Design the rear end of a servo motor's case, to IP65, 400 a year. It carries bearing, resolver, connectors and their wiring.

z = 0 at the housing joint, positive rearward; Y up; angles from +X.
- Housing: 115 mm square, bore 102, 8.5 deep, O-ring cord 2; 3 mm dowel, radius 58, -45 degrees, 4.5 out.
- Bearing 6202 (35 x 11), z -9 to 2, sliding; then 60 N spring and shim, 2.2 mm.
- Resolver: rim 52, z 13 to 19, turned to set it; three M3 clamps, circle 59.
- Winding sockets pass through at radius 41.5: 7 x 16 at 190 degrees, 6 x 8 at 160.
- Connectors: 26 square, M3 holes 19.8 apart, at (±29, 56, 13.5).
- Lid at z 43: spigot 102, 6 long, four M4, circle 113. Four M5 tie screws, circle 132, heads at z 32.5. Both at 45 degrees.
- One M4 earth screw.

One sand casting in A356 holds everything, because bearing, resolver and spigot need a common axis. The wiring room is cast with 2 degrees of draft, down to a floor at z = 5. From it rises a 72 mm boss, whose top at z = 18 takes the clamp and earth threads.

The bearing bore is 35.02 mm, so the outer ring slides. A groove at its middle takes an O-ring that stops it creeping round. The bore ends at z = 4.2, just where spring and shim need their seat. The resolver's seat has 0.06 mm of play, enough to turn it.

A curved window, 10 mm wide, lets both sockets through with 0.8 mm at the wider one's corners. Each connector gets a flat seat milled 1.5 mm into the top, with a 15 mm way for its leads. Tie-screw heads are sunk 10.5 mm, under the lid joint. They and the lid's threads lie outside the O-rings.

The part in CadQuery (millimetres):

```python
"""Rear shield."""

import math
import cadquery as cq

SEAT = 0.01  # ball bearing seats: k5 on a shaft, H7 in a bore
CENTRING = 0.01  # the spigots that centre rotor and gears: the mean play of a transition fit like H7/j6, which is tapped or screwed home
PLAY = 0.06  # other spigots and pilots
DOWEL_PLAY = 0.2  # a dowel only clocks; the spigot centres
LEAD = 0.5  # lead-in chamfer
EDGE = 0.3  # the break on cut edges that a hand meets
PITCH = {3: 0.5, 4: 0.7, 5: 0.8, 6: 1, 8: 1.25}  # ISO 261 coarse
CORE = {3: 2.5, 4: 3.3, 5: 4.2, 6: 5, 8: 6.8}  # tap drills
CLEAR = {3: 3.4, 4: 4.5, 5: 5.5, 6: 6.6, 8: 9}  # ISO 273 medium
COUNTERBORE = {4: 8, 5: 9.5, 6: 11}
GLAND_W = 2.65
GLAND_DEEP = 1.6
CORD_LEAD_D, CORD_LEAD_L = 1.2, 1.5  # the cone that eases an O-ring into its bore
SQUARE = 115
REAR_CORNER = 9.5
REAR_EDGE = 1
FRONT_T, HOUSING_L, REAR_T = 12, 118, 43  # the cast sides of rear shield and lid get 1 degree of draft
SHELL_D = 111
HOUSING_AT = FRONT_T
REAR_AT = HOUSING_AT + HOUSING_L
SPIGOT_D, SPIGOT_L, LID_SPIGOT_L = 102, 8, 6
TIE_SIZE = 5
TIE_CIRCLE = 132
TIE_SUNK = 10.5
LID_SIZE = 4
LID_CIRCLE = 113
CLOCK_D = 3
CLOCK_R = 58
CLOCK_ANGLE = -45
REAR_BEARING, REAR_BEARING_AT = (15, 35, 11, 21.4), 121  # 6202
WAVE_HIGH = 1.7
WAVE_SHIM = (25, 35, 0.5)  # DIN 988
CREEP_GROOVE_D = 37.5
CREEP_GROOVE_W = 2
REAR_HUB_D, REAR_HUB_END, REAR_NECK_D = 47, -10, 24
ROOM_D, ROOM_FLOOR, ROOM_DRAFT = 98, 5, 2
BOSS_D, BOSS_END = 72, 18
WINDOW_R, WINDOW_W, WINDOW_ANGLE, WINDOW_ARC = 41.5, 10, 178, 46
RESOLVER_AT = 143
RESOLVER_D = 52
RESOLVER_BODY_D = 46
CLAMP_CIRCLE = 59
CLAMP_SIZE = 3
EARTH_R = 31
EARTH_SIZE = 4
SOCKET_AT, SOCKET_SIDE = 143.5, 29
FOOT_W = 26
FOOT_SUNK = 1.5
FOOT_HOLES = 19.8
FOOT_SIZE = 3
WAY_D = 15
CAST_R = 2.5


def polar(radius, angle):
    return radius * math.cos(math.radians(angle)), radius * math.sin(math.radians(angle))


def circle_of(diameter, count, start):
    return [polar(diameter / 2, start + k * 360 / count) for k in range(count)]


TIE_HOLES = circle_of(TIE_CIRCLE, 4, 45)
LID_HOLES = circle_of(LID_CIRCLE, 4, 45)
CLAMP_HOLES = circle_of(CLAMP_CIRCLE, 3, 90)
CLOCK_HOLE = polar(CLOCK_R, CLOCK_ANGLE)
EARTH_HOLE = (-EARTH_R, 0)
FOOT_CORNERS = [(a * FOOT_HOLES / 2, b * FOOT_HOLES / 2) for a in (-1, 1) for b in (-1, 1)]


def resolved(profile):
    """A profile with its corners worked out: (diameter, z, radius of the arc that ends there, positive if it turns left in the r-z plane)."""
    points, out = [cq.Vector(p[0] / 2, p[1]) for p in profile], []
    for k, (p, here) in enumerate(zip(profile, points)):
        if len(p) == 2:
            out.append((*p, 0))
            continue
        back, on = (points[k - 1] - here).normalized(), (points[(k + 1) % len(points)] - here).normalized()
        run = -p[2] if p[2] < 0 else p[2] / math.tan(math.acos(back.dot(on)) / 2)
        a, b = here + back * run, here + on * run
        out += [(2 * a.x, a.y, 0), (2 * b.x, b.y, math.copysign(max(p[2], 0), on.cross(back).z))]
    return out


def section(profile):
    """The closed half section of a turned piece."""
    points = resolved(profile)
    half = cq.Workplane("XZ").moveTo(points[0][0] / 2, points[0][1])
    for d, z, radius in points[1:]:
        if radius:
            half = half.radiusArc((d / 2, z), -radius)
        else:
            half = half.lineTo(d / 2, z)
    return half.close()


def groove(outer, inner, start, width):
    """The ring that a turned groove takes away."""
    return cq.Workplane("XY", origin=(0, 0, start)).circle(outer / 2).circle(inner / 2).extrude(width)


def tapped_holes(plane, points, size, depth):
    """Blind threads down from a plane; their core holes go two pitches deeper."""
    return (
        cq.Workplane(plane)
        .pushPoints(points).circle(size / 2).extrude(-depth)
        .pushPoints(points).circle(CORE[size] / 2).extrude(-(depth + 2 * PITCH[size]))
    )


SPIGOT = SPIGOT_D - CENTRING
SPIGOT_GLAND = SPIGOT_D - 2 * GLAND_DEEP
GLAND_LAND = 1.5  # from a spigot's shoulder to its groove
LID_MOUTH_L = LID_SPIGOT_L + 0.5
CLOCK_DEEP = 6
WAVE_AT = REAR_BEARING_AT + REAR_BEARING[2]
CREEP_AT = REAR_BEARING_AT + REAR_BEARING[2] / 2
WAVE_FLOOR = WAVE_AT + WAVE_HIGH + WAVE_SHIM[2] - REAR_AT
RESOLVER_FLOOR = RESOLVER_AT - REAR_AT
ROOM_LEAN = 2 * math.tan(math.radians(ROOM_DRAFT))  # diameter lost a millimetre of depth
REAR_FRONT_SIDE = [(REAR_HUB_D, REAR_HUB_END, -LEAD), (REAR_HUB_D, -SPIGOT_L, 1.2), (SPIGOT, -SPIGOT_L, -LEAD), (SPIGOT, 0)]
REAR_MOUTH = [(SPIGOT_D + CORD_LEAD_D, REAR_T), (SPIGOT_D, REAR_T - CORD_LEAD_L), (SPIGOT_D, REAR_T - LID_MOUTH_L)]
REAR_ROOM = [(ROOM_D, REAR_T - LID_MOUTH_L), (ROOM_D - ROOM_LEAN * (REAR_T - LID_MOUTH_L - ROOM_FLOOR), ROOM_FLOOR, CAST_R),
             (BOSS_D + ROOM_LEAN * (BOSS_END - ROOM_FLOOR), ROOM_FLOOR, CAST_R), (BOSS_D, BOSS_END)]
RESOLVER_SEAT = [(RESOLVER_D + PLAY, BOSS_END, -0.3), (RESOLVER_D + PLAY, RESOLVER_FLOOR), (RESOLVER_BODY_D - 4, RESOLVER_FLOOR),
                 (RESOLVER_BODY_D - 4, RESOLVER_FLOOR - 3), (REAR_NECK_D, RESOLVER_FLOOR - 3)]
REAR_BEARING_BORE = [(REAR_NECK_D, WAVE_FLOOR), (REAR_BEARING[1] + 2 * SEAT, WAVE_FLOOR), (REAR_BEARING[1] + 2 * SEAT, REAR_HUB_END, -LEAD)]
SOCKET_Z = SOCKET_AT - REAR_AT
FOOT_LEVEL = SQUARE / 2 - FOOT_SUNK
WAY_DEEP, FOOT_SEAT_W, FOOT_SEAT_R = 25, FOOT_W + 2, 3.5
LID_THREAD_L, CLAMP_THREAD_L, EARTH_THREAD_L, FOOT_THREAD_L = 10, 6.5, 9, 7

turned = section(
    [*REAR_FRONT_SIDE, (SHELL_D, 0), (SHELL_D, REAR_T), *REAR_MOUTH, *REAR_ROOM, *RESOLVER_SEAT, *REAR_BEARING_BORE]
).revolve(360, (0, 0), (0, 1))

# window for the stator's two sockets
window_from, window_to = WINDOW_ANGLE - WINDOW_ARC / 2, WINDOW_ANGLE + WINDOW_ARC / 2
window_outer, window_inner = WINDOW_R + WINDOW_W / 2, WINDOW_R - WINDOW_W / 2
window = (
    cq.Workplane("XY", origin=(0, 0, -SPIGOT_L))
    .moveTo(*polar(window_outer, window_from))
    .threePointArc(polar(window_outer, WINDOW_ANGLE), polar(window_outer, window_to))
    .tangentArcPoint(polar(window_inner, window_to), relative=False)
    .threePointArc(polar(window_inner, WINDOW_ANGLE), polar(window_inner, window_from))
    .tangentArcPoint(polar(window_outer, window_from), relative=False)
    .close()
    .extrude(SPIGOT_L + ROOM_FLOOR + CAST_R)
)

rear = cq.Plane((0, 0, REAR_T), (1, 0, 0), (0, 0, 1))
boss = cq.Plane((0, 0, BOSS_END), (1, 0, 0), (0, 0, 1))

shield = (
    cq.Workplane("XY")
    .box(SQUARE, SQUARE, REAR_T, centered=(True, True, False))
    .edges("|Z").chamfer(REAR_CORNER)
    .faces(">Z").edges().chamfer(REAR_EDGE)
    .faces("<Z").edges().chamfer(EDGE)
    .cut(cq.Workplane("XY").circle(SHELL_D / 2).extrude(REAR_T))
    .union(turned)
    .cut(groove(SPIGOT_D, SPIGOT_GLAND, -GLAND_LAND - GLAND_W, GLAND_W))
    .cut(groove(CREEP_GROOVE_D, REAR_NECK_D, CREEP_AT - REAR_AT - CREEP_GROOVE_W / 2, CREEP_GROOVE_W))
    .cut(window)
    .cut(cq.Workplane(rear).pushPoints(TIE_HOLES).circle(CLEAR[TIE_SIZE] / 2).extrude(-REAR_T))
    .cut(cq.Workplane(rear).pushPoints(TIE_HOLES).circle(COUNTERBORE[TIE_SIZE] / 2).extrude(-TIE_SUNK))
    .cut(tapped_holes(rear, LID_HOLES, LID_SIZE, LID_THREAD_L))
    .cut(tapped_holes(boss, CLAMP_HOLES, CLAMP_SIZE, CLAMP_THREAD_L))
    .cut(tapped_holes(boss, [EARTH_HOLE], EARTH_SIZE, EARTH_THREAD_L))
    .cut(cq.Workplane("XY").pushPoints([CLOCK_HOLE]).circle((CLOCK_D + DOWEL_PLAY) / 2).extrude(CLOCK_DEEP))
)

for side in (-1, 1):  # a seat for each connector, open to the front
    seat = cq.Plane((side * SOCKET_SIDE, FOOT_LEVEL, SOCKET_Z), (1, 0, 0), (0, 1, 0))
    pocket = (
        cq.Workplane(seat)
        .center(0, FOOT_SEAT_W / 2)
        .rect(FOOT_SEAT_W, 2 * FOOT_SEAT_W)
        .extrude(FOOT_SUNK)
        .edges("|Y").fillet(FOOT_SEAT_R)
    )
    shield = (
        shield.cut(pocket)
        .cut(cq.Workplane(seat).circle(WAY_D / 2).extrude(-WAY_DEEP))
        .cut(tapped_holes(seat, FOOT_CORNERS, FOOT_SIZE, FOOT_THREAD_L))
    )

result = shield
```
